This bracket stands on the rear end of a sliding square bar and carries the hinged back stop of a manual shear, in an unheated workshop. From the bar's axis and end face, two M10 threads lie 13 mm to either side, and the hinge's axis is 154 mm up and 8 mm behind; there two links, 15 mm thick, swing on shoulder screws (10 x 16 mm, M8) with their middles 108 mm to either side, and an 8 mm stop pin for each is needed 28 mm below the hinge. Two springs hook onto 8 mm grooved pins 32 mm above the bar's axis, in planes 89.5 mm to either side, with the pins' necks 11 mm outside their holes. A cutting arm comes down to 169 mm above the bar's axis, and it pushes the stop down with an estimated 150 N, 415 mm to the left; 300 brackets are needed a year.

Everything that the bracket holds lies in one upright plane, so it is a flat plate: S235, 16 mm thick, cut by laser. Screws and pins for links and springs go into its edges, in the middle of the thickness.

At the hinge it is 200 mm wide, which leaves each link half a millimetre on either side. These two edges are ground so that the links run parallel. Below them it narrows to 157 mm, which puts the necks of the spring pins in the springs' planes. The top ends at 165 mm, under the arm.

An opening between the two sides makes it a fork and saves about 1.7 kg at the end of a long overhanging bar. The sides are still 28 mm wide, and 25 mm at the step under the links. The push of 150 N loads the left hinge with 150 x 523 / 216 = 363 N, and 41 mm off the side's middle at the step that bends it sideways to about 9 MPa. Holes are drilled, reamed and tapped in a jig, and the plate is painted.

CAD program (OpenSCAD, mm):

```openscad
// Fence carrier. Origin: on the rack's axis, in the face that bears on the rack's end.

$fn = 96;
EPS = 0.01;

PIN_D = 8;  // ISO 2338, driven in
PIN_HOLE = 7.98;
PIN_DEEP = 14;
RACK_Z = 600;
RACK_SCREW_X = 13;
BACK_FENCE_W = 40;
BACK_FENCE_Z = 714;
CARRIER_T = 16;
CARRIER_W = 200;
CARRIER_TAP_DEEP = 16;
HINGE_Z = BACK_FENCE_Z + BACK_FENCE_W;
HINGE_SHOULDER = 16;
LINK_T = 15;
LINK_EYE_R = 11;
LINK_STOP_Z = -28;
LINK_X = (CARRIER_W + HINGE_SHOULDER) / 2;
CARRIER_ANCHOR_Z = -122;
ANCHOR_PIN_IN = 15;
ANCHOR_NECK_Z = 11;
CARRIER_WAIST = 2 * LINK_X - LINK_T - 4 * ANCHOR_NECK_Z;  // the necks of a spring's two anchors lie in one plane
PITCH = 1.25;    // M8
CLEARANCE = 11;  // M10

function unit(v) = v / norm(v);

// The points that round corner p, between its neighbours a and b.
function corner_arc(a, p, b, r) =
    let (u = unit(a - p),
         v = unit(b - p),
         half = acos(u * v) / 2,
         centre = p + unit(u + v) * r / sin(half),
         start = p + u * r / tan(half) - centre,
         from = atan2(start.y, start.x),
         sweep = (180 - 2 * half) * sign(cross(p - a, b - p)),
         n = ceil($fn * abs(sweep) / 360))
    [for (i = [0 : n]) centre + r * [cos(from + sweep * i / n), sin(from + sweep * i / n)]];

// The corners of a right half, followed by their mirror images.
function symmetric(half) =
    concat(half, [for (i = [len(half) - 1 : -1 : 0]) [-half[i][0], half[i][1], half[i][2]]]);

// Drills down from the origin.
module drill(d, depth) {
    translate([0, 0, -depth])
        cylinder(d = d, h = depth + EPS);
}

// Blind threads, with the core drilled two pitches deeper.
module tap(d, depth) {
    drill(d, depth);
    drill(round((d - PITCH) * 10) / 10, depth + 2 * PITCH);
}

// A polygon; each corner is (x, y, radius), with radius 0 for a sharp one.
module outline(corners) {
    n = len(corners);
    xy = [for (c = corners) [c[0], c[1]]];
    polygon([for (i = [0 : n - 1])
        each corners[i][2] > 0
            ? corner_arc(xy[(i + n - 1) % n], xy[i], xy[(i + 1) % n], corners[i][2])
            : [xy[i]]]);
}

// A fork on the rack's end.
module carrier_outline() {
    end = CARRIER_W / 2;
    waist = CARRIER_WAIST / 2;
    hinge = HINGE_Z - RACK_Z;
    low = hinge + CARRIER_ANCHOR_Z - 14;
    step = hinge + LINK_STOP_Z - 14;
    top = hinge + LINK_EYE_R;
    outline(symmetric([
        [32, -30, 10],
        [waist, low, 6],
        [waist, step, 4],
        [end, step, 0],
        [end, top, 0],
        [end - 28, top, 6],
        [waist - 28, step - 8, 20],
        [waist - 28, low + 22, 20]
    ]));
}

// On both edges of the carrier, at this height from the hinge.
module carrier_places(z, width = CARRIER_W) {
    for (way = [-1, 1])
        translate([way * width / 2, CARRIER_T / 2, HINGE_Z - RACK_Z + z])
            rotate([0, way * 90, 0])
                children();
}

module carrier() {
    difference() {
        translate([0, CARRIER_T, 0])
            rotate([90, 0, 0])
                linear_extrude(CARRIER_T)
                    carrier_outline();

        for (x = [-RACK_SCREW_X, RACK_SCREW_X])
            translate([x, 0, 0])
                rotate([90, 0, 0])
                    drill(CLEARANCE, CARRIER_T + EPS);

        carrier_places(0) tap(8, CARRIER_TAP_DEEP);
        carrier_places(LINK_STOP_Z) drill(PIN_HOLE, PIN_DEEP + 2);
        carrier_places(CARRIER_ANCHOR_Z, CARRIER_WAIST) drill(PIN_D, ANCHOR_PIN_IN + 2);
    }
}

carrier();
```
